Operators set a hydraulic valve by hand, with oily fingers, and need up to 0.72 Nm to do so. Design the knob for it.

It sits on a steel spigot 5.9 mm in diameter and 8.5 long, which stands on the shoulder of an M8 thread; that shoulder is the datum. The spigot has a flat 2 mm from its axis, 5 mm long and centred 4.5 mm out. An M4 x 6 set screw bears on the flat and must be reachable with a small key from the side.

Just behind the shoulder is a lock nut, 13 mm across flats, which a spanner has to reach while the knob is on. Keep within 36 mm diameter and 20 mm length. The knob lives indoors beside warm oil, and 3,000 are made a year.

A 32 mm rim turns 0.72 Nm into two finger forces of about 22 N. Eighty shallow ribs, 0.4 mm deep, keep oily fingers from slipping.

Zinc die casting forms ribs, hollow and hub in one shot; only the 6 mm bore and the M4 thread are cut. The ribs run along the pull and the hollows have 2° draft or more.

The rim, with its bevelled edge, takes only the outer 7.5 mm of the 17 mm length. That leaves 9.5 mm beside the hub for a spanner on the lock nut and for the set screw's key. The rim is a cup open toward the valve, with walls of 2.7 mm, so it cools evenly.

The hub is 19.5 mm in diameter, with an 11 mm wide pad reaching 10.5 mm from the axis. The set screw finds 5 mm of thread there. A dimple 8.5 mm deep in the outer face thins the middle and ends level with the spigot's tip.

The part in FreeCAD (millimetres):

```python
"""Knob."""

import math

import FreeCAD as App
import Part
from FreeCAD import Vector

EDGE = 0.5
SPIGOT_D = 6
KNOB_D, KNOB_END_D, KNOB_L, RIM_L = 32, 31.6, 17, 7
KNOB_WALL = 2.7
KNOB_DRAFT = 2
KNOB_RIBS, KNURL_DEPTH = 80, 0.4
HUB_D, PAD_W, PAD_H, PAD_R = 19.5, 11, 10.5, 1.2
SET_M = 4
SET_Z = 4.5
DIMPLE_D, DIMPLE_DEPTH = 14, 8.5
ABOVE = Vector(0, 0, 1)
FRONT = Vector(0, -1, 0)


def arc(x, y, z, radius, start, end):
    """An arc about (x, y) at height z, between two angles in radians."""
    return Part.Arc(*[Vector(x + radius * math.cos(a), y + radius * math.sin(a), z)
                      for a in (start, (start + end) / 2, end)]).toShape()


def hub_plan(z, inset):
    """The outline of the hub and its pad, drawn in by an inset."""
    side, front = PAD_W / 2 - inset, inset - PAD_H
    corner_x, corner_y = PAD_W / 2 - PAD_R, PAD_R - PAD_H
    root_x = PAD_W / 2 + PAD_R
    root_y = -math.sqrt((HUB_D / 2 + PAD_R) ** 2 - root_x ** 2)
    a = math.atan2(-root_y, -root_x)
    return Part.Wire([
        Part.makeLine(Vector(-corner_x, front, z), Vector(corner_x, front, z)),
        arc(corner_x, corner_y, z, PAD_R - inset, -math.pi / 2, 0),
        Part.makeLine(Vector(side, corner_y, z), Vector(side, root_y, z)),
        arc(root_x, root_y, z, PAD_R + inset, math.pi, a),
        arc(0, 0, z, HUB_D / 2 - inset, a - math.pi, 2 * math.pi - a),
        arc(-root_x, root_y, z, PAD_R + inset, math.pi - a, 0),
        Part.makeLine(Vector(-side, root_y, z), Vector(-side, corner_y, z)),
        arc(-corner_x, corner_y, z, PAD_R - inset, math.pi, 1.5 * math.pi),
    ])


def edges_at(shape, z):
    return [e for e in shape.Edges if abs(e.CenterOfMass.z - z) < 0.01]


def knob_casting():
    """A ribbed cup that opens toward the valve, on a hub with a pad for the set screw."""
    rim_z, web_z = KNOB_L - RIM_L, KNOB_L - KNOB_WALL
    slope = math.tan(math.radians(KNOB_DRAFT))

    hub = Part.makeLoft([hub_plan(0, web_z * slope), hub_plan(web_z, 0)], True, True)
    hub = hub.makeFillet(EDGE, edges_at(hub, 0))

    cup_r, cup_h = KNOB_D / 2 - KNOB_WALL, web_z - rim_z + EDGE
    cup = Part.makeCone(cup_r, cup_r - cup_h * slope, cup_h, Vector(0, 0, rim_z - EDGE))

    outlines = []
    for z, d in ((rim_z, KNOB_D), (KNOB_L, KNOB_END_D)):
        points = []
        for k in range(3 * KNOB_RIBS):
            r = d / 2 - KNURL_DEPTH * (k % 3 == 0)
            a = math.radians(120 * k / KNOB_RIBS)
            points.append(Vector(r * math.cos(a), r * math.sin(a), z))
        outlines.append(Part.makePolygon(points + points[:1]))
    knob = Part.makeLoft(outlines, True, True)
    knob = knob.fuse(Part.makeCone(KNOB_D / 2 - 2 * EDGE, KNOB_D / 2 - EDGE, EDGE,
                                   Vector(0, 0, rim_z - EDGE)))
    knob = knob.cut(cup).fuse(hub)
    knob = knob.makeFillet(EDGE, edges_at(knob, web_z))

    floor_z = KNOB_L - DIMPLE_DEPTH
    floor_r = DIMPLE_D / 2 - DIMPLE_DEPTH * math.tan(math.radians(2 * KNOB_DRAFT))
    dimple = Part.makeCone(floor_r, DIMPLE_D / 2, DIMPLE_DEPTH, Vector(0, 0, floor_z))
    dimple = dimple.makeFillet(PAD_R, edges_at(dimple, floor_z))
    return knob.cut(dimple)


casting = knob_casting()
knob = casting.cut(Part.makeCylinder(SPIGOT_D / 2, KNOB_L, Vector(0, 0, 0), ABOVE))
knob = knob.cut(Part.makeCylinder(SET_M / 2, PAD_H, Vector(0, 0, SET_Z), FRONT))

result = knob
Part.show(result)
```
